Bearing block on which an operator's two monitors turn, and are then fixed at the chosen angle. 20 a year, indoors.

- Datum: the pivot's vertical axis, with heights from the deck.
- The pivot is a steel tube, 19.95 mm outside, with a 44 mm collar. The collar's underside rests at height 85, and the tube hangs down to 41.
- Monitor cables rise from a 20 mm hole in the deck, on the same axis, into the tube.
- An upright plate, 12 mm thick, stands to the right, with its face 25 mm from the axis. It has two 6.6 mm holes at height 62, 16 mm ahead of and behind the axis, counterbored on the far side.
- Monitors, post and arms weigh about 6.3 kg (62 N), centred about 120 mm to the left of the axis.

The monitors hang to one side, so the socket must resist tipping: 62 N × 0.12 m = 7.4 N m. At 45 mm high the block holds 44 mm of the pivot. With the pressure rising toward both ends, each half carries 7.4 / (0.044 × 2/3) = 0.25 kN, at most about 1.1 MPa on the bore.

The bore is reamed to 20 mm, so the pivot has 0.05 mm of play and turns freely. It goes right through, which leaves the cables a straight way up.

The block is 47 × 50 mm in plan. Its right face lies against the upright, with two M6 threads beside the bore, clear of it. About the lower edge, 22 mm below them, each screw takes 62 × 0.145 / 0.022 / 2 = 0.2 kN.

A third M6 thread, through the 12 mm left wall, takes the screw that fixes the angle.

Aluminium 6061 square bar is quickly milled to this shape, then powder coated with the bore and the three threads plugged. A coat of 0.06 mm would narrow the bore by 0.12 mm, and the pivot would no longer enter.

CAD program (build123d, mm):

```python
"""Monitor socket. Its origin is on the pivot's axis, 95 above the deck; in the machine's coordinates the deck is at z = 1060."""

import math
from typing import NamedTuple
from build123d import *

UP = (0, 0, 1)
LEFT = (-1, 0, 0)
RIGHT = (1, 0, 0)
BACK = (0, 1, 0)
CUT = Mode.SUBTRACT
PITCH = {2.5: 0.45, 3: 0.5, 4: 0.7, 5: 0.8, 6: 1, 8: 1.25, 10: 1.5, 12: 1.75, 16: 2, 30: 3.5}
CAP = "ISO4762"


def pm(half, centre=0):
    """Two places, half to each side of centre."""
    return centre - half, centre + half


def rect(us, vs, radius=0):
    return [(us[0], vs[0], radius), (us[1], vs[0], radius), (us[1], vs[1], radius), (us[0], vs[1], radius)]


def grid(xs, ys, zs):
    xs, ys, zs = (v if isinstance(v, tuple) else (v,) for v in (xs, ys, zs))
    return [(x, y, z) for x in xs for y in ys for z in zs]


def seat(at, out, along=None):
    """A place whose z axis points out of a face."""
    return Location(Plane(origin=at, x_dir=along, z_dir=out))


class Screws(NamedTuple):
    """Like screws of one joint. grip is what they pass before the thread; seats are where their heads bear."""
    m: float
    length: float
    grip: float
    seats: list
    kind: str

    @property
    def size(self):
        return f"{self.kind} M{self.m}x{self.length}"

    def on(self, *places):
        return self._replace(seats=[place * at for place in places for at in self.seats])

    def also(self, out, points):
        return self._replace(seats=self.seats + [seat(p, out) for p in points])


def screws(m, length, grip, out, points, kind=CAP):
    return Screws(m, length, grip, [seat(p, out) for p in points], kind)


POST_AT = (-577, -392, 1155)
UPRIGHT_X = -546
SOCKET_SCREWS = screws(6, 16, 5, RIGHT, grid(UPRIGHT_X - 1, pm(16, POST_AT[1]), 1122))
PIVOT_SCREW = screws(6, 16, 0, LEFT, [(POST_AT[0] - 26, POST_AT[1], 1122)])


def datum(x, y, z):
    """A piece dimensioned in the machine's coordinates, with its own origin at this point."""
    return Locations((-x, -y, -z))


def outline(points):
    """A face inside the corners (u, v) or (u, v, radius)."""
    runs = []
    for before, here, after in zip(points[-1:] + points[:-1], points, points[1:] + points[:1]):
        corner, radius = Vector(here[:2]), here[2] if len(here) > 2 else 0
        a, b = (Vector(before[:2]) - corner).normalized(), (Vector(after[:2]) - corner).normalized()
        half = math.radians(a.get_angle(b)) / 2
        leg = radius / math.tan(half)
        runs.append([corner + a * leg, corner + (a + b).normalized() * (radius / math.sin(half) - radius), corner + b * leg] if radius else [corner])
    edges = []
    for run, following in zip(runs, runs[1:] + runs[:1]):
        if len(run) == 3:
            edges.append(Edge.make_three_point_arc(*run))
        if (run[-1] - following[0]).length > 1e-6:
            edges.append(Edge.make_line(run[-1], following[0]))
    return Face(Wire(edges))


def prism(axis, span, points, mode=Mode.ADD):
    """Extrudes an outline over a span of an axis. Its corners are (y, z) for X, (x, z) for Y and (x, y) for Z."""
    plane, way = {"X": (Plane.YZ, RIGHT), "Y": (Plane.XZ, BACK), "Z": (Plane.XY, UP)}[axis]
    sketch = Pos(Vector(way) * min(span)) * (plane * outline(points))
    add(Solid.extrude(sketch, Vector(way) * abs(span[1] - span[0])), mode=mode)


def bosses(points, way, d, length, mode=Mode.ADD):
    add([Solid.make_cylinder(d / 2, length, Plane(origin=p, z_dir=way)) for p in points], mode=mode)


def turned(*steps, way=UP, at=(0, 0, 0), mode=Mode.ADD):
    """Round steps (diameter, from, to) along one axis."""
    for d, start, end in steps:
        bosses([Vector(at) + Vector(way) * start], way, d, end - start, mode)


def bored(*steps, way=UP, at=(0, 0, 0)):
    turned(*steps, way=way, at=at, mode=CUT)


def along_screws(joint, d, start, end):
    add([at * Pos(0, 0, -end) * Solid.make_cylinder(d / 2, end - start) for at in joint.seats], mode=CUT)


def tap(*joints):
    """Threads that go two pitches past each screw, and the core drill three more."""
    for joint in joints:
        pitch = PITCH[joint.m]
        along_screws(joint, joint.m, joint.grip, joint.length + 2 * pitch)
        along_screws(joint, round(joint.m - pitch, 1), joint.grip, joint.length + 5 * pitch)


with BuildPart() as p, datum(*POST_AT):
    prism("Z", (POST_AT[2] - 55, POST_AT[2] - 10), rect((POST_AT[0] - 22, UPRIGHT_X - 6), pm(25, POST_AT[1]), 3))
    bored((20, -55, -10), at=POST_AT)
    tap(SOCKET_SCREWS, PIVOT_SCREW)

result = p.part
```
